Under each leg of a linear carriage, something must stop the lower row of 4 mm balls falling out when there is no rail, and carry a rubber side seal. Sizes in mm from the rail's middle (y) and the leg's underside (z).

- Ball centres: y 9.5, z 5. A steel edge at (10.2, 7.0) holds their other side.
- Rail: waist face at y 6.6 up to z 5.4; above it the head's underside, flat out to y 7.7, then rising outward at 45°; foot flare from (6.6, 1.9) to (10, -1.5).
- Body, 50 long: flat seat at z 1.4 from y 10.3 to 13.8, then rising inward at 45° to (9.5, 2.2).
- End caps, 8.5 long: slots with a flat ledge at z 0.8, y 12 to 13.3, and a 45° ledge from (9.4, 1.16) to (8.85, 1.71). Balls turn above them.
- The seal sits underneath, inside y 12, and runs the full length over both caps.
- Wet, greasy surroundings; 200,000 a year.

Between ball and waist there is room for little more than a sheet's thickness, so I use 0.5 stainless strip, stamped and bent. It needs no plating.

Two 45° bends make three faces. The web lies on the body's seat, the slope passes under the balls, and the guard stands 0.25 clear of the rail's waist. The guard's top is at z 5.15, 0.25 below the relieved head, and leaves a slot of 3.40 for the 4 mm ball.

The guard is 49.5 long, just short of the body, because the balls turn inside the caps. Only the web and a stub of the slope run on, to 66.5 overall. These tails rest on the two ledges in each cap and carry the seal almost to the ends. Their last 2 mm taper, so that they find the slots as the cap goes on.

The model, in build123d:

```python
"""Lower retainer. The guard stands beside the lower balls and the web lies on the body. Only the web and a stub of the slope run on into the caps."""

from build123d import *

LENGTH = 50
CAP_LENGTH = 8.5
END_GAP = 0.25  # the guard stops this far short of each end of the body, and the tails of the caps' outer ends
KEEP_LENGTH = LENGTH - 2 * END_GAP
SHEET, BEND_R, WEB_Y, WEB_Z, KNEE_Y, GUARD_Y, GUARD_Z = 0.5, 0.5, 13.2, 0.9, 9.8, 6.85, 5.15
STUB, STUB_END, STUB_TAPER = 1.1, 0.5, 2  # what its tails keep of the slope
KNEE_Z = WEB_Z + KNEE_Y - GUARD_Y
TAIL_X = LENGTH / 2 + CAP_LENGTH - END_GAP


def section_plane(y, z):
    """Across the rail, for a piece whose own origin lies at y, z of the carriage."""
    return Plane((0, -y, -z), x_dir=(0, 1, 0), z_dir=(1, 0, 0))


slope = Plane((0, KNEE_Y - WEB_Y, 0), x_dir=(-1, 0, 0), z_dir=(0, 1, 1))
with BuildPart() as strip:
    with BuildSketch(section_plane(WEB_Y, WEB_Z)):
        with BuildLine():
            FilletPolyline((WEB_Y, WEB_Z), (KNEE_Y, WEB_Z), (GUARD_Y, KNEE_Z), (GUARD_Y, GUARD_Z), radius=BEND_R + SHEET)
            offset(amount=SHEET, side=Side.RIGHT)
        make_face()
    extrude(amount=TAIL_X, both=True)
    with BuildSketch(slope) as notch:
        Polygon((KEEP_LENGTH / 2, STUB), (TAIL_X - STUB_TAPER, STUB), (TAIL_X, STUB_END), (TAIL_X, WEB_Y), (KEEP_LENGTH / 2, WEB_Y), align=None)
        fillet(notch.vertices().sort_by_distance((KEEP_LENGTH / 2, STUB))[0], BEND_R)
        mirror(about=Plane.YZ)
    extrude(amount=GUARD_Z, both=True, mode=Mode.SUBTRACT)

result = strip.part
```
